- Ties one arm of a humanoid to the trunk's frame.
- Datum: the arm's swing axis where it meets the face that the arm's sleeve stands on.
- Sleeve: 70 across, with a spigot 29.96 across and 3 high, and six M5 threads on a 52 circle. Its screws come from the trunk side.
- Frame: two parallel plates, inner faces 68 mm either side of the axis. Each has two M5 clearance holes, 30 mm either side of the axis, 6 mm behind the sleeve's face.
- Load from the arm: 85 N m in bending or 70 N m in twist, reversing.
- The arm's cable, 3.5 mm thick, runs out along the axis.
- Ten a year are needed.

The mount bridges the 136 mm between the frame plates and takes up to 85 N m from the arm. In bending that is 42.5 N m a plate over screws 60 mm apart, or 710 N a screw, which M5 carries easily.

I mill it from 7075 as a flat plate 12 mm thick. The M5 threads go into its ends at mid-thickness and keep 3.5 mm of metal on either side. They are 13 mm deep, more than twice the screw's diameter. A width of 74 mm leaves 7 mm from each screw's centre to the edge.

The 30 mm bore centres the sleeve's spigot and passes the cable. Six clearance holes round it take the sleeve's screws. Between the sleeve and each end a window of 24 × 42 mm saves weight; it starts 2 mm outside the sleeve's foot and leaves solid bars in line with the end screws.

The model, in FreeCAD:

```python
"""Shoulder mount."""

import math
import FreeCAD as App
import Part
from FreeCAD import Vector

RIGHT, LEFT = 1, -1
X, Z = Vector(1, 0, 0), Vector(0, 0, 1)
LEAD_IN = 0.5
PITCH = {2.5: 0.45, 3: 0.5, 4: 0.7, 5: 0.8, 6: 1, 8: 1.25}
CORE = {2.5: 2.05, 3: 2.5, 4: 3.3, 5: 4.2, 6: 5, 8: 6.8}
CLEAR = {2.5: 2.9, 3: 3.4, 4: 4.5, 5: 5.5, 6: 6.6, 8: 9}
PELVIS_HALF_Y = 68
MOUNT_T = 12
MOUNT_HALF = 37
MOUNT_SCREW = 30
SLEEVE_CIRCLE = 52


def polar(r, angle):
    return r * math.cos(math.radians(angle)), r * math.sin(math.radians(angle))


def circle(d, count, start=0):
    """Evenly spaced spots on a bolt circle."""
    return [polar(d / 2, start + 360 * k / count) for k in range(count)]


def both(spots):
    """Spots, and their mirror images."""
    return [(s * u, v) for u, v in spots for s in (1, -1)]


def on_x(x, spots):
    return [Vector(x, u, v) for u, v in spots]


def on_z(z, spots):
    return [Vector(u, v, z) for u, v in spots]


def rounded_plate(x, y, length, width, radius):
    """A plate centred on x, y, with its top at z = 0 and its corners rounded."""
    corner = Vector(x - length / 2, y - width / 2, -MOUNT_T)
    plate = Part.makeBox(length, width, MOUNT_T, corner)
    upright = [e for e in plate.Edges if e.BoundBox.ZLength > MOUNT_T / 2]
    return plate.makeFillet(radius, upright)


def drill(shape, points, way, d, depth):
    """Round holes from the points; way points back at the drill."""
    for p in points:
        shape = shape.cut(Part.makeCylinder(d / 2, depth, p, way * -1))
    return shape


def tap(shape, points, way, d, depth):
    """Blind tapped holes, drilled three pitches deeper than the thread."""
    shape = drill(shape, points, way, d, depth)
    return drill(shape, points, way, CORE[d], depth + 3 * PITCH[d])


def lead_in(shape, points, way, d):
    """Chamfers the mouths of bores."""
    for p in points:
        shape = shape.cut(Part.makeCone(d / 2 + LEAD_IN, d / 2 - LEAD_IN, 2 * LEAD_IN, p, way * -1))
    return shape


SLEEVE_SPOTS = circle(SLEEVE_CIRCLE, 6)

part = rounded_plate(0, 0, 2 * PELVIS_HALF_Y, 2 * MOUNT_HALF, 4)
for x, y in both([(49, 0)]):
    part = part.cut(rounded_plate(x, y, 24, 42, 8))
part = drill(part, [Vector(0, 0, 0)], Z, 30, MOUNT_T)
part = lead_in(part, [Vector(0, 0, 0)], Z, 30)
part = drill(part, on_z(0, SLEEVE_SPOTS), Z, CLEAR[5], MOUNT_T)
for side in (RIGHT, LEFT):
    part = tap(part, on_x(side * PELVIS_HALF_Y, both([(MOUNT_SCREW, -MOUNT_T / 2)])), X * side, 5, 13)

result = part.removeSplitter()
Part.show(result)
```
